On the left glove of a powered hand trainer, one cloth joins the hand wrap to all five digit strips. Datum is the middle of the hand's back at the wrist, x to the fingers, y away from the thumb, cloth flat.

The wrap's edge runs (95, 76), (86, 54), (86, −54), (60, −60), (24, −76). The digit strips, 25 mm wide and 2 mm thick, begin at (97, −40), (104, −13), (99, 13) and (92, 39), fanned by 6, 2, −2 and −6° toward the thumb, and the thumb's at (63, −92), heading 34° toward it. A clip with two 2.8 mm studs, 10 mm apart, sits over each of these joints, and one more on the thumb, 24 mm back. Cover the web of the thumb and the side of the hand by the little finger. Webbing takes the digits' pull. 50,000 a year.

The knuckles bend and spread in every exercise, so this cloth must give in all directions. I use 2 mm faced neoprene, as thick as the strips that it butts against, so the clips over the joints sit level.

Most of the outline follows the neighbours: the wrap's edge behind, five 25 mm ends in front. Across the knuckles only 5 to 18 mm of cloth is left between them. Two areas are free. The web fills the angle between thumb and index with three straight edges, and a rounded cheek goes about 19 mm round the little finger's side.

A steel-rule die cuts it flat in one piece. Each digit's end has two half holes for the clip over the joint, and the thumb has one full pair of 3 mm holes behind that. The blank is handed, so the left one is the right one's mirror image.

The part in build123d (millimetres):

```python
"""Left knuckle panel, as it lies round the hand. Its flat blank is drawn for the right hand, with y toward the thumb; the last lines mirror the bent piece."""

import math
from functools import cache
from build123d import *

FAR = 400  # beyond any blank
HAND_PITCH = 24
STUD_Y = 5
KEEL_L, PUNCH_D = 7, 3  # the length of a keel's slot, which this panel doesn't have, and the diameter of the stud holes
CLOTH = 2
FINGER_W = 25
WRIST_HALF, FLARE, SEAM_X = 29, 16, 86
HAND_DEEP = 42  # from the back to the outer palm flap
LITTLE_SIDE = ((12, 65), 7, (17, 50), 2)  # (radius, angle) or a flat, on the way round to the palm
THUMB_SIDE = ((10, 75), FINGER_W)
FAN_X = -282
DIGITS = {
    "thumb": dict(collar=10, fan=None, still=3, bending=3, reach=90),
    "index": dict(collar=51, fan=6, still=2, bending=5, reach=160),
    "middle": dict(collar=56, fan=2, still=2, bending=5, reach=160),
    "ring": dict(collar=51, fan=-2, still=2, bending=5, reach=160),
    "little": dict(collar=46, fan=-6, still=2, bending=4, reach=150),
}
THUMB_DROP, THUMB_INSET = 18, 8  # the thumb slants toward the palm, from this far down its side
FINGERS = ("little", "ring", "middle", "index")


def along(profile, s=None):
    """The place s mm along a profile of (length, angle) steps, which starts along X and curls toward -Z."""
    s, place = sum(length for length, _ in profile) if s is None else s, Location()
    for length, angle in profile:
        part = min(s, length)
        if angle and part > 0:
            radius = length / math.radians(angle)
            place = place * Pos(0, 0, -radius) * Rot(0, angle * part / length, 0) * Pos(0, 0, radius)
        else:
            place = place * Pos(part, 0, 0)
        s -= part
    return place * Pos(s, 0, 0)


def strip(x0, x1):
    return Face.make_rect(x1 - x0, 2 * FAR).moved(Pos((x0 + x1) / 2, 0))


def draped(blank, thick, sides):
    """A cut blank laid into shape. Each side is (where its first bend starts, its profile); what lies before them all stays flat."""
    def slab(face):
        return Solid.extrude(face.moved(Pos(0, 0, -thick / 2)), (0, 0, thick))

    def rib(face, x, place):
        ys = [v.Y for v in face.vertices() if abs(v.X - x) < 1e-5] or [v.Y for v in face.intersect(Edge.make_line((x, -FAR), (x, FAR))).vertices()]
        return Wire.make_polygon([(0, min(ys), -thick / 2), (0, max(ys), -thick / 2), (0, max(ys), thick / 2), (0, min(ys), thick / 2)]).moved(place)

    def within(face, x0, x1):
        common = face.intersect(strip(x0, x1))
        return common.faces() if common else []

    solids, flat = [], blank
    for start, profile in sides:
        wing, s = blank.moved(start.inverse()), 0
        flat = flat.cut(strip(0, FAR).moved(start))
        for length, angle in [*profile, (FAR, 0)]:
            for face in within(wing, s, s + length):
                if not angle:
                    solids.append(slab(face).moved(start * along(profile, s) * Pos(-s, 0, 0)))
                    continue
                corners = sorted({round(v.X, 6) for v in face.vertices()})
                for a, b in zip(corners, corners[1:]):
                    zone, count = within(face, a, b)[0], 6 + round(angle * (b - a) / length / 15)
                    solids.append(Solid.make_loft([rib(zone, x, start * along(profile, x)) for x in (a + (b - a) * k / count for k in range(count + 1))]))
            s += length
    solids += [slab(face) for face in flat.faces()]
    return solids[0].fuse(*solids[1:], tol=1e-4).clean() if solids[1:] else solids[0]


def sewn(pattern):
    blank, thick, sides = pattern
    with BuildPart() as cloth:
        add(draped(blank, thick, sides))
    return cloth.part


def round_hand(side, lift=0, over=False):
    """The profile from the back of the hand round one side (+1 the thumb's) to the palm, for cloth that lies lift above the wrap.
    The thumb's side ends inside the other flap, unless it goes over it."""
    steps = THUMB_SIDE if side > 0 else LITTLE_SIDE
    profile = [(step[0] * math.radians(step[1]), step[1]) if isinstance(step, tuple) else (step, 0) for step in steps]
    rest = 180 - sum(angle for _, angle in profile)
    radius = (HAND_DEEP - 2 * CLOTH * (side > 0 and not over) + along(profile).position.Z) / (1 - math.cos(math.radians(rest)))
    return [(length + lift * math.radians(angle), angle) for length, angle in [*profile, (radius * math.radians(rest), rest)]]


def shoulder(side):
    """Where the back of the hand ends and that side begins."""
    return Pos(0, side * WRIST_HALF) * Rot(0, 0, side * (90 + FLARE))


def spot(side, s, t, lift=0):
    """The point of a blank that lies s round that side of the wrap and t along it."""
    grown, run = s, 0
    for length, angle in round_hand(side):
        grown += lift * math.radians(angle) * min(max((s - run) / length, 0), 1)
        run += length
    return (shoulder(side) * Pos(grown, -side * t)).position


SEAM_T = SEAM_X / math.cos(math.radians(FLARE))
CHEEK_S = sum(length for length, _ in round_hand(-1)[:2]) - 2
THUMB_S0 = round_hand(1)[0][0]
THUMB_S1 = THUMB_S0 + FINGER_W
THUMB_SEAM = [(1, THUMB_S1, 36), (1, THUMB_S0, 66), (1, 0, SEAM_T)]
LITTLE_FRONT = [(-1, CHEEK_S, 104), (-1, 30, 92), (-1, 45, 79), (-1, 68, 69), (-1, 94, 63)]


def digit_root(digit, side=1):
    """Where a digit's collar, the first holder in its row of clips, stands on the hand."""
    size = DIGITS[digit]
    if size["fan"] is None:
        return shoulder(side) * along(round_hand(1), THUMB_S0 + THUMB_INSET) * Pos(0, -side * size["collar"], 0) * Rot(0, 0, side * (THUMB_DROP - 90))
    return Pos(FAN_X, 0, 0) * Rot(0, 0, side * size["fan"]) * Pos(size["collar"] - FAN_X, 0, 0)


def flat_root(digit):
    """Where a digit's collar stands on the flat blanks."""
    if DIGITS[digit]["fan"] is None:
        return shoulder(1) * Pos(THUMB_S0 + THUMB_INSET, -DIGITS[digit]["collar"]) * Rot(0, 0, THUMB_DROP - 90)
    return digit_root(digit)


HAND_CLIPS = [flat_root(digit) * Pos((k + 1) * HAND_PITCH, 0) for digit, size in DIGITS.items() for k in range(size["still"])]


def punched(pattern, clips, ends=()):
    """A pattern with holes for the studs of the clips at these places, and for the keels of the collars or caps at those."""
    blank, thick, sides = pattern
    with BuildSketch() as holed:
        add(blank)
        for place in clips:
            with Locations(place), GridLocations(0, 2 * STUD_Y, 1, 2):
                Circle(PUNCH_D / 2, mode=Mode.SUBTRACT)
        for place in ends:
            with Locations(place), GridLocations(0, 2 * STUD_Y, 1, 2):
                SlotOverall(KEEL_L, PUNCH_D, mode=Mode.SUBTRACT)
    return holed.face(), thick, sides


def digit_edges(digit):
    """The two corners of the knuckle panel at which a digit's cloth begins."""
    return [(flat_root(digit) * Pos(DIGITS[digit]["still"] * HAND_PITCH, y, 0)).position for y in (FINGER_W / 2, -FINGER_W / 2)]


KNUCKLE_SEAM = [spot(*corner) for corner in (LITTLE_FRONT[0], (-1, 0, SEAM_T), *THUMB_SEAM[::-1])]
THUMB_WEB = [digit_edges("thumb")[1], spot(1, THUMB_S0, 87), spot(1, 0, 99), digit_edges("index")[0]]


def panel_pattern():
    """The band across the knuckles, up to the strip of each digit, with the thumb's web and a cheek beside the little finger."""
    roots = [corner for digit in FINGERS[::-1] for corner in digit_edges(digit)]
    cheek = [spot(-1, s, t) for s, t in ((1, 106), (6, 114), (12, 119), (CHEEK_S, 121))]
    with BuildSketch() as blank:
        with BuildLine():
            Polyline(cheek[-1], *KNUCKLE_SEAM, digit_edges("thumb")[0], *THUMB_WEB[:-1], *roots, cheek[0])
            Spline(*cheek)
        make_face()
    return punched((blank.face(), CLOTH, [(shoulder(-1), round_hand(-1)), (shoulder(1), round_hand(1)[:1])]), HAND_CLIPS)


@cache
def make_right_knuckle_panel():
    return sewn(panel_pattern())


part = make_right_knuckle_panel()

with BuildPart() as other:
    mirror(part, about=Plane.XZ)

result = other.part
```
